When a pool robot stops or is lifted out, dirt must not fall back through the inlet of its filter. This part is the one-way closure.

Measured from its line of fixing:

- The inlet opening runs from 4.2 to 33.8 mm and is 155.6 mm wide. The flat rim round it is 2.2 mm wide.
- Three pegs, 5.4 mm across and 1.6 mm high, stand 70 mm apart on the line. A metal strip, reaching 4.5 mm each way, is screwed down onto them.
- Suction must open it at about 0.5 kPa.
- Closed, it must hold 2.1 kPa of water from above without being pushed through the opening.
- Chlorinated water, 4 to 45 °C, leaves and grit, thousands of openings.
- One per robot, 20,000 robots a year.

A hinged plate would need a pin that grit can jam, so a rubber leaf bends instead. Silicone stays supple in cold water and can be cut from sheet on a steel-rule die.

Holding 2.1 kPa sets the thickness. Between strip and far rim the leaf spans 29 mm. At 60 Shore A, about 3.6 MPa, a 2 mm leaf sags some 3.5 mm, which draws its free edge in by about 1 mm. It overlaps the opening by 4.2 mm, so it stays on the rim. At 1.5 mm it would sag over 8 mm and pull in by about 6 mm, and slip through. Opening near 0.5 kPa is an estimate to be tested.

The leaf is 164 mm wide, to cover the rim at both ends, with 6 mm of hem behind the fixing line. Its 5.6 mm holes drop over the pegs, which stop the strip once the rubber is squeezed by 0.4 mm.

CAD program (CadQuery, mm):

```python
"""Intake flap. Sheet of 60 Shore A, stiff enough to stay on its seat under the water in the hull as the robot is lifted out."""

import cadquery as cq

INTAKE_Y = 195
INTAKE_W = 24
FLAP_HEM = 6
FLAP_HOLE = 5.6
FLAP_SCREW_Y = 176
FLAP_SCREW_PITCH = 70
INTAKE_FLAP_T = 2


def flap_holes(pitch, count):
    return [(pitch * (k - (count - 1) / 2), 0) for k in range(count)]


def flap(width, reach, pitch, count, thick):
    """A rubber leaf, held along y = 0 on pegs that stop its strip at a fifth of squeeze."""
    return (
        cq.Workplane("XY")
        .center(0, (reach - FLAP_HEM) / 2)
        .rect(width, reach + FLAP_HEM)
        .extrude(thick)
        .edges("|Z")
        .fillet(3)
        .cut(
            cq.Workplane("XY")
            .pushPoints(flap_holes(pitch, count))
            .circle(FLAP_HOLE / 2)
            .extrude(thick)
        )
    )


INTAKE_FLAP = (164, INTAKE_Y + INTAKE_W / 2 + 7 - FLAP_SCREW_Y, FLAP_SCREW_PITCH, 3)

result = flap(*INTAKE_FLAP, INTAKE_FLAP_T)
```
